Dirty air enters a removable dust bin through a port in its front wall. The joint with the fixed air spout has to be tight each time the bin is put back.

- Port in the bin: 66 x 14.6 mm, corners of 2 mm.
- Spout: a flat end face, 71.4 x 20.3 mm outside, narrowing to 71 mm at its top, with a bore of 66.8 x 16 mm, on the same centre.
- The two faces are parallel, both leaning 0.6° from upright, and 2.2 mm apart.
- The bin is lowered in from above, and may sit 1.9 mm off centre sideways.
- Suction is 1,500 Pa; the air carries dust and hair.
- The seal stays with the bin, and must not make it hard to insert.
- One per machine: 60,000 a year.

A soft foam frame, 3 mm thick, fills the 2.2 mm gap with 0.8 mm of squeeze, about a quarter of its thickness. That closes the joint with little force, so the bin still drops in easily. The lean helps a little: over the last 20 mm of the stroke the gap closes by 0.2 mm.

The opening matches the bin's port, 66 x 14.6 mm, so no edge of foam overhangs it to collect hair. The frame is 4.5 mm wide all round, 75 x 23.6 mm outside. If the bin sits 1.9 mm to one side, the foam still covers 0.8 mm of the spout's land there at the foot, and 0.6 mm at the top. Any error in sticking the frame on comes off that: 0.5 mm leaves 0.1 mm, which the tolerance of the die-cut foam can use up. So as drawn the joint can leak when the bin sits to one side, and the bin's side play must be cut. Two upright ribs on each side wall of its bay, 1.2 mm high, leave it 0.7 mm. The foam then covers at least 1.8 mm of the land, or 1.3 mm if it is stuck on 0.5 mm out, and the bin still drops in freely.

It is die cut from sheet in one stroke, with rounded corners, and stuck to the bin.

The part in build123d (millimetres):

```python
"""Inlet seal."""

from build123d import *

DRAFT = 0.6
DUCT_X, DUCT_Z = 36, (45.4, 66)
SEAL_T = 3


def rect(x0, x1, y0, y1, r=0):
    with BuildSketch() as s:
        with Locations(((x0 + x1) / 2, (y0 + y1) / 2)):
            Rectangle(abs(x1 - x0), abs(y1 - y0))
        if r:
            fillet(s.vertices(), r)
    return s.sketch


def centred(w, h, r=0, at=(0, 0)):
    return rect(at[0] - w / 2, at[0] + w / 2, at[1] - h / 2, at[1] + h / 2, r)


def drafted(outline, z0, z1, draft=DRAFT):
    """The outline at z0, drawn in by the draft on its way up or down to z1."""
    solids = []
    for face in outline.faces():
        solid = Solid.extrude(Pos(0, 0, z0) * face, (0, 0, z1 - z0))
        if draft:
            walls = [f for f in solid.faces() if abs(f.normal_at().Z) < 0.5]
            solid = solid.draft(walls, Plane.XY.offset(z0), draft if z1 > z0 else -draft)
        solids.append(solid)
    return solids


def pad(outline, z0, z1, draft=DRAFT):
    add(drafted(outline, z0, z1, draft))


def seal(outer, inner):
    with BuildPart() as p:
        pad(outer - inner, 0, SEAL_T, 0)
    return p.part


height = DUCT_Z[1] - DUCT_Z[0]

result = seal(centred(2 * DUCT_X + 3, height + 3, 3), centred(2 * DUCT_X - 6, height - 6, 2))
```
